Design the see-through front of low-cost shield sunglasses, 100,000 a year, which holds a one-piece lens without rattle against 10 N from behind, while a head pushes each arm outward with 2 N, 80 mm behind its pivot. From the middle of the lens's front face and the table, the lens spans about 134 x 60 mm, with a rear face of 77.3 mm radius, 1.7 mm back; the arms' lugs, 3.6 mm high and 1.9 mm in radius, turn 67.9 mm off the middle, 45.5 mm back and 34.3 mm up, on M1.4 x 9 screws with 5.5 mm of plain shank, and the arms' end faces lie 2.6 mm behind the pivots. A soft nose pad brings four 1.4 mm sleeves, 9.3 mm off the middle at 25 mm up and 12.2 mm off at 17 mm up, and an M1.2 screw at 33.1 mm up that reaches 2.5 mm into the front.

The front must be stiff, see-through and springy at its lips, so it is injection moulded in amber polycarbonate, drawn front to back. Its rims form a 77.3 mm seat and are thickest, 4.1 mm, where the lips run out and the bare rims carry the arms' load.

Brow and nose lips have grooves with 45-degree flanks, which wedge the lens onto the seat and leave no play. The brow's groove is open to the rear for the core; slides form the one round the nose. Under the eyes a groove would need lifters, which a low-cost mould does without, so the lip only borders the lens there. Side blocks overhang the lens's ends and are cored out from behind.

Each hinge slot leaves 0.04 mm of play on the lug until the screw draws the ears together. The screw's thread has 3 mm of plastic in the lower ear. Four 1.6 mm posts stretch the pad's sleeves, and a 1 mm pilot hole takes its screw.

CAD program (CadQuery, mm):

```python
"""Frame."""

import cadquery as cq
from math import cos, radians, sin, sqrt, tan

RADIUS = 79
SHIELD = 1.7  # thickness in the middle
SEAT = -SHIELD
RIM = [(65, 2.9), (60, 3.5), (54, 4.1), (45, 4.1), (30, 3.4), (10, 3.1)]  # x, thickness: deepest where the bare rims carry the grip
RIM_EDGE = 0.8  # radius of their rear edges
BACK = -5.3  # rear of brow and lower lip
DRAFT, LIP_DRAFT = 1, 3
CREASE = 0.25  # a lip is widest so far from the seat
THROUGH = 50  # length of what passes through the whole front
OUTLINE = [(20, 63.2, 80), (47, 59.1, 60), (66.4, 48.2, 4), (67.2, 42, 20), (65.9, 6.4, 5), (51, 2.1, 60), (29.5, 0.3, 20),
           (15.8, 7.2, 12), (5.9, 33, 7)]
EYE = [(3, 60.2, 2), (22, 59.6, 70), (45, 54.6, 50), (57, 48.6, 12), (60.5, 44.6, 1.2), (57.3, 42.3, 2.5), (60.8, 24, 20), (59.8, 9.2, 7),
       (46, 5, 60), (29, 3.4, 20), (18.4, 9.4, 14), (9.6, 32.5, 12), (3, 38, 3)]
BROW = [(0, 62.3, 90, 3.5, 3.5, -0.1), (6, 62.3, 89, 3.4, 3.5, -0.1), (13, 62.1, 86, 3.4, 3.5, 0.35), (20, 61.4, 83, 3.5, 3.5, 0.9),
        (27, 60.4, 81, 3.5, 3.5, 1.3), (33, 59.2, 80, 3.5, 3.5, 1.3), (37.5, 58.2, 80, 3.4, 3.5, -0.1), (41, 57.4, 80, 3.3, 3.5, -0.1),
        (44.5, 57.3, 80, 2.4, 2.7, -0.1), (46, 57.9, 80, 1.2, 0.4, -0.1)]
LOWER_LIP = [(0, 35.7, -90, 4.6, 3, 0.25), (4, 35, -112, 4.5, 3, 0.25), (7.5, 32.3, -140, 4.2, 2.9, 0.25), (9.7, 28, -157, 3.8, 2.7, 0.3),
             (11.6, 22.8, -158, 3.6, 2.5, 0.5), (14, 16.8, -155, 3.6, 2.3, 0.9), (17, 10.9, -147, 3.6, 2.2, 1.3),
             (21.3, 5.8, -130, 3.5, 2.1, 1.3), (27, 3, -108, 3, 2, -0.1), (33, 2.4, -92, 2.5, 2, -0.1), (39, 2.7, -86, 2.7, 2, -0.1),
             (45, 3.3, -85, 2.5, 2, -0.1), (49, 3.6, -90, 2.2, 2, -0.1), (50.5, 3.4, -100, 1.3, 0.4, -0.1)]
BROW_RAKE, LOWER_RAKE = 0.28, 0.05  # share of its width that a lip loses toward the rear
NOSE = 0.2
FLOOR = 1.2  # depth of the groove as a multiple of the lap
REBATE = [(5.5, 57, 0), (14, 66, 0), (31, 66, 0), (41.2, 52, 0)]  # x, z: here the brow's groove is open to the rear
BLOCK_ANGLE = 54
BLOCK = [(-5.6, 0.6, 4.4, 6.4, 26.9, 41.7), (-5, -0.7, 3.2, 7, 26.4, 42.2), (-2.2, -4.5, -0.6, 7.5, 26.2, 42.4),
         (0.1, -7.6, -3.7, 7.6, 26.3, 42.3), (0.9, -7.2, -3.2, 7.6, 26.4, 42.2), (1.8, -5.6, -1.8, 6.2, 27.3, 41.4)]
BLOCK_CORNER = 1.2
HOLLOW = [(56, 29.6, 0), (66.5, 30.4, 2.5), (66.5, 38.2, 2.5), (56, 39, 0)]  # x, z: cores out the block from behind
HOLLOW_Y = 33.3  # its floor
END_NOSE = [(31.6, 28.1, 0), (28.8, 40.4, 0), (36, 40.4, 30)]  # y, z, corner radius
END_BOW = [(64, 28), (68.8, 36)]  # x, y on its outer face
END_X, END_TOP, END_EDGE = 71.3, 38.7, 1  # at the seam
END_BOTTOM = 28.3  # the underside runs level so that it leaves the mould
PIVOT_X, PIVOT_Y = 67.9, 45.5
SEAM = 2.6  # behind the pivot; its faces are the open stop
EAR_RADIUS, STOP_FROM = 2.4, 1  # the ears' round clears the temple; the stop begins so far outside the pivot
LUG_RADIUS, LUG_Z, LUG_HEIGHT = 1.9, 34.3, 3.6
LUG_PLAY, SLOT_PLAY = 0.02, 0.2  # above and below the lug until the screw draws the ears onto it, and round it
SLOT_WALL = [(67.2, 36, 1), (68.8, 40, 10)]  # x, y, corner radius; a long thin wall lets the ears spring
SLOT_DRAFT = 0.6
SCREW_PITCH = 0.3
SHANK = 5.5  # its plain length is the pivot, and bears in both ears
HEAD_Z = 37.5
PILOT_D, BORE_D, COUNTERBORE_D = 1.15, 1.45, 2.7
POSTS = [(9.3, 25), (12.2, 17)]  # x, z: moulded on the back of the nose arch, they carry the wings
POST_D = 1.6
POST_LENGTH = 4.5
POST_TIP = 0.4
PAD_SCREW_Z = 33.1
PAD_PILOT_D, PAD_PILOT_DEPTH = 1, 3.2


def wrap(x, z, out):
    """The point of the curved front that is seen at x, z."""
    return cq.Vector(x, RADIUS - sqrt((RADIUS + out) ** 2 - x * x), z)


def drum(out):
    """All that lies behind that face of the curved front."""
    return cq.Workplane("XY", origin=(0, RADIUS, -20)).cylinder(110, RADIUS + out, centered=(True, True, False))


def both(half):
    """A symmetric outline from its left half."""
    return half + [(-x, *rest) for x, *rest in reversed(half)]


def paired(shape):
    """The shape and its mirror image."""
    return shape.mirror("YZ", union=True)


def rounded(sketch, corners):
    """Draws a flat outline from its corners; the last number of each is its radius."""
    points, bends, edges = [sketch.plane.toWorldCoords(c[:-1]) for c in corners], [], []
    for a, b, c, (*_, radius) in zip(points[-1:] + points, points, points[1:] + points[:1], corners):
        back, on = (a - b).normalized(), (c - b).normalized()
        reach = min(radius / tan(back.getAngle(on) / 2), 0.45 * (a - b).Length, 0.45 * (c - b).Length)
        bends.append((b + back * reach, -back, b + on * reach))
    for bend, following in zip(bends, bends[1:] + bends[:1]):
        if bend[0] != bend[2]:
            edges.append(cq.Edge.makeTangentArc(*bend))
        edges.append(cq.Edge.makeLine(bend[2], following[0]))
    return sketch.add(cq.Wire.assembleEdges(edges)).toPending()


def smooth(curves):
    """A closed section of lines, or of curves that are rounded inside their corners."""
    edges = []
    for points in curves:
        if len(points) == 2:
            edges.append(cq.Edge.makeLine(*points))
            continue
        joints = [points[0], *[(a + b) * 0.5 for a, b in zip(points[1:-2], points[2:-1])], points[-1]]
        arcs = [cq.Edge.makeBezier([a, corner, b]) for a, corner, b in zip(joints, points[1:-1], joints[1:])]
        edges += cq.Wire.assembleEdges(arcs).clean().Edges()  # one edge for each curve
    return cq.Wire.assembleEdges(edges)


def faired(rows):
    """Twice as many rows, eased onto a fair curve."""
    def mean(*some):
        return [sum(column) / len(some) for column in zip(*some)]

    mids = [mean(a, b) for a, b in zip(rows, rows[1:])]
    inner = [new for before, row, after in zip(mids, rows[1:], mids[1:]) for new in (mean(before, row, row, after), after)]
    return [rows[0], mids[0], *inner, rows[-1]]


def whole(rows):
    """The rows of a lip from end to end."""
    return faired([(-x, z, 2 * rows[0][2] - way, *rest) for x, z, way, *rest in rows[:0:-1]] + rows)


def lip(rows, section, *sizes):
    """A bar along the shield's edge. section(width, out, lap) gives the corners of each of its sides: across, out."""
    return cq.Workplane(obj=cq.Solid.makeLoft([
        smooth([[wrap(x + a * cos(radians(way)), z + a * sin(radians(way)), o) for a, o in side] for side in section(*row, *sizes)])
        for x, z, way, *row in whole(rows)]))


def flank(across, way, *outs):
    """Corners of a lip's side, which leans in from the seat for draft."""
    return [(across + way * tan(radians(LIP_DRAFT)) * abs(out - SEAT + way * CREASE), out) for out in outs]


def lip_section(width, out, lap, rake):
    """Bevelled toward the shield, which leads that in, and rounded at the rear; it slims at its ends."""
    back = max(BACK, 2 * SEAT - out)
    front = [*flank(0, 1, SEAT - CREASE, -0.6, out * 0.3), (width * 0.4, out), *flank(width, -1, out, out * 0.3 - 0.3, SEAT + CREASE)]
    return front, [front[-1], *flank(width * (1 - rake / 2), -1, back * 0.7), *flank(width * (1 - rake), -1, back),
                   (width * 0.2, back), *flank(0, 1, back * 0.8), front[0]]


def groove_section(width, out, lap):
    """The wedge's flank, and a floor that runs on through the back with draft."""
    floor = FLOOR * lap
    corners = [(-1, NOSE + 1), (floor, NOSE - floor), (floor + 0.15, BACK - 1), (-3, BACK - 1), (-3, NOSE + 1), (-1, NOSE + 1)]
    return list(zip(corners, corners[1:]))


def through(corners, y=0):
    """An opening in the front, which widens from y toward the rear."""
    return rounded(cq.Workplane("XZ", origin=(0, y, 0)), corners).extrude(-THROUGH, taper=-DRAFT)


def blank():
    """The outline that rims and shield share, with edges square to the curve."""
    prism = rounded(cq.Workplane("XZ", origin=(0, -5, 0)), both(OUTLINE)).extrude(-THROUGH)
    skin = drum(0.01).faces("%CYLINDER").val().intersect(prism.val())  # just proud of the shield's face
    return cq.Workplane(obj=skin.Faces()[0].thicken(BACK - 1))


def block_face(out, top, bottom, end, z0, z1):
    """A section of the side block, with its slanted inner edge."""
    angle = radians(BLOCK_ANGLE)
    plane = cq.Plane(origin=(0, RADIUS, 0), xDir=(cos(angle), sin(angle), 0), normal=(sin(angle), -cos(angle), 0))
    corners = [(bottom, z0), (end, z0), (end, z1), (top, z1)]
    return rounded(cq.Workplane(plane).workplane(offset=RADIUS + out), [(u, z, BLOCK_CORNER) for u, z in corners]).val()


def screw_hole():
    """Counterbore, a close bore through the upper ear and into the lower, a lead-in and the pilot hole."""
    step = HEAD_Z - SHANK - SCREW_PITCH / 2
    return (
        cq.Workplane("XZ", origin=(PIVOT_X, PIVOT_Y, 0))
        .polyline([(0, END_BOTTOM - 1), (PILOT_D / 2, END_BOTTOM - 1), (PILOT_D / 2, step - SCREW_PITCH), (BORE_D / 2, step),
                   (BORE_D / 2, HEAD_Z), (COUNTERBORE_D / 2, HEAD_Z), (COUNTERBORE_D / 2, THROUGH), (0, THROUGH)])
        .close()
        .revolve(360, (0, 0, 0), (0, 1, 0))
    )


def lug_slot():
    """The room between the ears, closed on the outside; it runs on forward to core out the end piece."""
    inner, wall, ahead = HOLLOW[0][0], PIVOT_X + LUG_RADIUS + SLOT_PLAY, PIVOT_Y - SLOT_WALL[0][1] + 1
    half, lean = LUG_HEIGHT / 2 + LUG_PLAY, ahead * tan(radians(SLOT_DRAFT))
    slot = rounded(cq.Workplane("XY"), [
        (inner, SLOT_WALL[0][1], 0), *SLOT_WALL, (wall, PIVOT_Y - 1.5, 3), (wall + 0.1, PIVOT_Y + 2 * SEAM, 0),
        (inner, PIVOT_Y + 2 * SEAM, 0)]).extrude(THROUGH)
    height = (
        cq.Workplane("YZ", origin=(0, PIVOT_Y, LUG_Z))
        .polyline([(-ahead, lean - half), (ahead, -lean - half), (ahead, half + lean), (-ahead, half - lean)])
        .close()
        .extrude(RADIUS)
    )
    return slot.intersect(height)


def end_piece():
    """Runs back from the side block and carries the hinge."""
    seam, inner, ear = PIVOT_Y + SEAM, PIVOT_X - EAR_RADIUS, PIVOT_Y + EAR_RADIUS
    plan = (
        cq.Workplane("XY")
        .moveTo(*END_BOW[0])
        .threePointArc(END_BOW[1], (END_X, seam))
        .lineTo(PIVOT_X + STOP_FROM, seam)
        .lineTo(PIVOT_X + STOP_FROM / 2, ear)
        .lineTo(inner, ear)
        .lineTo(inner - 0.2, END_BOW[1][1])
        .lineTo(END_BOW[0][0] - 1, END_BOW[0][1])
        .close()
        .extrude(THROUGH)
        .edges(cq.selectors.NearestToPointSelector((inner, ear, THROUGH / 2)))
        .fillet(EAR_RADIUS)
    )
    profile = rounded(cq.Workplane("YZ"), [*END_NOSE, (seam, END_TOP, 0), (seam, END_BOTTOM, 0)]).extrude(RADIUS)
    side = plan.intersect(profile)
    outer = side.faces("%CYLINDER").sort(lambda face: face.Area())[-1]
    return outer.edges("not >Y").fillet(END_EDGE)


def post(plane):
    """A drafted post with a rounded tip, rooted in the nose arch."""
    return (
        plane.workplane(offset=-1)
        .circle(POST_D / 2)
        .extrude(POST_LENGTH + 1, taper=DRAFT / 2)
        .edges(">Y")
        .fillet(POST_TIP)
    )


def post_planes():
    """Where the pad's posts stand on the back of the nose arch."""
    return [cq.Workplane("ZX", origin=wrap(x, z, BACK)) for x, z in both(POSTS)]


def pad_screw_plane():
    """Where the pad's screw enters the back of the nose arch."""
    return cq.Workplane("ZX", origin=wrap(0, PAD_SCREW_Z, BACK))


def make_frame():
    frame = blank().intersect(drum(SEAT))  # top bar, centre post and rims
    behind = (
        cq.Workplane("XY", origin=(0, 0, -THROUGH / 2))
        .spline([wrap(x, 0, SEAT - thick) for x, thick in both(RIM)])
        .lineTo(0, RADIUS)
        .close()
        .extrude(2 * THROUGH)
    )
    frame = frame.cut(behind).cut(paired(through(EYE)))
    middle = cq.Vertex.makeVertex(0, RADIUS / 10, THROUGH)
    rear = frame.faces().sort(lambda face: face.distance(middle))[0]
    frame = rear.edges().fillet(RIM_EDGE)

    block = cq.Workplane(obj=cq.Solid.makeLoft([block_face(*row) for row in BLOCK], True))
    frame = frame.union(paired(block)).cut(paired(through(HOLLOW, HOLLOW_Y)))

    lips = lip(BROW, lip_section, BROW_RAKE).add(lip(LOWER_LIP, lip_section, LOWER_RAKE))
    frame = frame.union(lips.add(paired(end_piece())))

    # lens grooves
    seat = drum(SEAT).cut(paired(through(REBATE)))
    frame = frame.cut(lip(BROW, groove_section).cut(seat))
    frame = frame.cut(lip(LOWER_LIP, groove_section).cut(drum(SEAT)))

    frame = frame.cut(paired(lug_slot())).cut(paired(screw_hole()))
    for plane in post_planes():
        frame = frame.union(post(plane))
    return frame.cut(pad_screw_plane().circle(PAD_PILOT_D / 2).extrude(PAD_PILOT_DEPTH, both=True))


result = make_frame()
```
